Solar wafers stand on edge against both faces of upright graphite electrodes, three pins to a wafer. One pin serves both faces.

- Sits in a reamed hole, 9 mm H7, through a plate 2.5 mm thick; goes in from one side and can be pushed out when worn.
- Pin axes are 85.75 mm from the seat's middle, on opposite sides. A 166 mm square wafer, 0.17 mm thick, needs 0.3 to 1 mm of total play.
- The wafer's edge must find its place by itself as it is lowered, and stay close to the plate.
- A gripper works in the 11 mm gap to the next plate, which has the same pins: nothing over 2 mm proud.
- Load: 0.11 N from each wafer.
- Vacuum, silane, ammonia plasma, hydrofluoric acid, 550 °C.
- 990,000 a year.

The plate is graphite, so the pin is too: the fit then stays the same when hot. Nearly a million round parts a year suit turning from rod, with the disc and grooves form-ground.

The middle is a disc exactly 2.5 mm thick. Pressed flush, it places a groove at each face without measuring. Necks of 5 mm give 2 x 85.75 − 5 = 166.5 mm between them, or 0.5 mm of play. Each groove is 0.3 mm wide at the neck for a 0.17 mm wafer, and the head's underside opens as a cone to catch the edge.

Heads of 6.8 mm pass through the 9 mm hole, so the pin goes in from one side. They stand 1.25 mm proud.

The disc is drawn at 9.02 mm, ground to h6 and sorted to its hole for 0.003 to 0.012 mm of tightness. Unsorted, the smallest disc would be loose in the largest hole. A small lead-in starts it straight.

CAD program (OpenSCAD, mm):

```openscad
// Wafer pin. A disc as thick as the plate, with a neck and a coned head on each side. Pressed flush, it sets both grooves.

$fn = 96;

PLATE_T = 2.5;
PIN_HOLE = 9;
PIN_L = 5;
HEAD_D = 6.8;
PIN_TIGHT = 0.02;  // discs ground to h6 are sorted to holes reamed to H7, and sit 0.003 to 0.012 tight
PIN_LEAD = 0.2;  // lead-in on the disc, and the bevel on the heads' rims
NECK_D = 5;
GROOVE = 0.3;  // the wafer's edge lies between plate and head
HEAD_CONE = 0.6;

// Corners [r, z] from the middle of the disc, over its face and the neck, to the rim of the head's cone.
function pin_seat() =
    let (disc = (PIN_HOLE + PIN_TIGHT) / 2, neck = NECK_D / 2, face = PLATE_T / 2)
    [
        [disc, 0],
        [disc, face - PIN_LEAD],
        [disc - PIN_LEAD / 2, face],
        [neck, face],
        [neck, face + GROOVE],
        [HEAD_D / 2, face + GROOVE + HEAD_CONE]
    ];

head = HEAD_D / 2;
top = PIN_L / 2;

module half_profile() {
    polygon(concat(
        [[0, 0]],
        pin_seat(),
        [[head, top - PIN_LEAD], [head - PIN_LEAD, top], [0, top]]
    ));
}

rotate_extrude() {
    half_profile();
    mirror([0, 1]) half_profile();
}
```
